Two warning lamps stand on a crossbar high on a driverless truck, and the bar is too narrow for their feet. Provide the seat.

The bar is a steel tube, 40 mm wide on top, and ends 300 mm right of its middle. An arm that carries it, 40 mm wide, is welded to its back 200 mm right of the middle, with its top 5 mm below the bar's. From the middle of the bar's top face, the beacon stands 135 mm to the right and the spot lamp 268 mm. Each is held by two M5 screws from below, 34 mm in front of and behind the bar's centre line. A 4 mm cable comes up out of the tube under the middle of each lamp, through a 14 mm hole.

The beacon's round foot is 92 mm across and the lamp weighs 0.3 kg; the spot lamp weighs 0.65 kg. Both shake whenever the truck crosses a joint. 150 a year.

The screws come from below, so they have to pass beside the 40 mm tube. At 34 mm off the centre line, an M5 head clears it by almost 10 mm, enough for a key. That makes the plate wider than the bar: 92 mm, which also backs the beacon's whole foot.

One plate for both lamps keeps them in line and gives long welds along the tube: one in front, and two behind, of 93 and 78 mm at most, because the arm, which is welded on first, keeps the torch out between them. The plate is 211 mm long and stops 2 mm short of the bar's end. With less than 1 kg on it, 5 mm of S235 is plenty against shaking.

It is laser-cut flat, with 12 mm corners, four 5.5 mm screw holes and two 14 mm cable holes over those in the tube.

CAD program (build123d, mm):

```python
"""Lamp plate."""

from build123d import *

BEACON_X, SPOT_X, LAMP_PITCH, LAMP_PLATE_T = 135, 268, 68, 5
CLEAR = {3: 3.4, 4: 4.5, 5: 5.5, 6: 6.6, 8: 9, 10: 11, 12: 13.5}
SIDES = (-1, 1)
CUT = Mode.SUBTRACT


def field(u0, u1, v0, v1, r=0.0, mode=Mode.ADD):
    with Locations(((u0 + u1) / 2, (v0 + v1) / 2)):
        RectangleRounded(abs(u1 - u0), abs(v1 - v0), r, mode=mode) if r else Rectangle(abs(u1 - u0), abs(v1 - v0), mode=mode)


def holes(d, places):
    with Locations(*places):
        Circle(d / 2, mode=CUT)


LAMP_SCREWS = [(x, s * LAMP_PITCH / 2) for x in (BEACON_X, SPOT_X) for s in SIDES]

with BuildPart() as plate:
    with BuildSketch():
        field(BEACON_X - 48, SPOT_X + 30, -46, 46, 12)
        holes(CLEAR[5], LAMP_SCREWS)
        holes(14, [(BEACON_X, 0), (SPOT_X, 0)])
    extrude(amount=LAMP_PLATE_T)

result = plate.part
```
